- One of two parallel long bars of a take-out tool's frame. It carries arms, ejectors, manifolds and boxes, which a fitter must be able to shift along it.
- Six cross members lie behind it, at −675, −328, −95, 75, 270 and 675 mm from its middle. The connector at each is 50 mm wide along the rail, with a key 5.9 mm wide and 1.5 mm high, and two M4 screws.
- M4 channel nuts: 5.8 mm at the neck, 11 mm wide below it and 5.2 mm deep, used at front and back.
- Sensor leads of 2.2 mm must run along it, protected.
- The robot's plate holds the two inner members. On one wing the pair of rails carries 60 N, 350 mm out from the member at 75 mm; the end may move 3 mm, arms included.
- 120 a year.

Things must be able to sit anywhere along the bar, so it is slotted profile and not a drilled tube. I saw it from 6063 bar, 25 x 25 mm, and deburr the ends. It needs no drilling.

Each of the four sides has a slot with a 6 mm mouth, which guides the 5.9 mm keys. Behind 2 mm lips it widens to 12.6 mm for the 11 mm nuts. It is 8 mm deep, so a free slot also takes the leads.

The section has about 14,700 mm⁴. Two rails under 60 N at 350 mm then move 0.9 mm at the end. Bending between the two inner members adds about 0.5 mm, which leaves half of the 3 mm for the arms. The length is 1,410 mm, 30 mm past the middles of the outer members, so their 50 mm connectors lie fully on the rail.

CAD program (build123d, mm):

```python
"""Rail."""

from build123d import *

PROFILE, PROFILE_R, CORE_HOLE = 25, 1.5, 5
SLOT_W, SLOT_LIP, SLOT_ROOM, SLOT_WAIST, SLOT_DEPTH = 6, 2, 12.6, 4.8, 8  # inner section
VOID, VOID_AT = 3.6, 9.4
RAIL_L = 1410
Z = Vector(0, 0, 1)


def outline(points, plane=Plane.XY):
    """A sketch through points; a third number rounds that corner."""
    with BuildSketch(plane) as sketch:
        with BuildLine():
            Polyline(*[p[:2] for p in points], close=True)
        make_face()
        for x, y, radius in (p for p in points if len(p) == 3):
            fillet(sketch.vertices().sort_by_distance((x, y, 0))[0], radius)
    return sketch.sketch


def profile_section():
    half = PROFILE / 2
    side = [(SLOT_W / 2, half + 1), (SLOT_W / 2, half - SLOT_LIP), (SLOT_ROOM / 2, half - SLOT_LIP, 0.4),
            (SLOT_ROOM / 2, half - SLOT_WAIST, 0.4), (SLOT_ROOM / 2 + SLOT_WAIST - SLOT_DEPTH, half - SLOT_DEPTH, 0.4)]
    slot = outline(side + [(-p[0], *p[1:]) for p in reversed(side)])
    with BuildSketch() as section:
        RectangleRounded(PROFILE, PROFILE, PROFILE_R)
        with PolarLocations(0, 4):
            add(slot, mode=Mode.SUBTRACT)
        with GridLocations(2 * VOID_AT, 2 * VOID_AT, 2, 2):
            RectangleRounded(VOID, VOID, 0.5, mode=Mode.SUBTRACT)
        Circle(CORE_HOLE / 2, mode=Mode.SUBTRACT)
    return section.sketch


length = RAIL_L

with BuildPart() as part:
    extrude(profile_section(), length / 2, dir=Z, both=True)

result = part.part
```
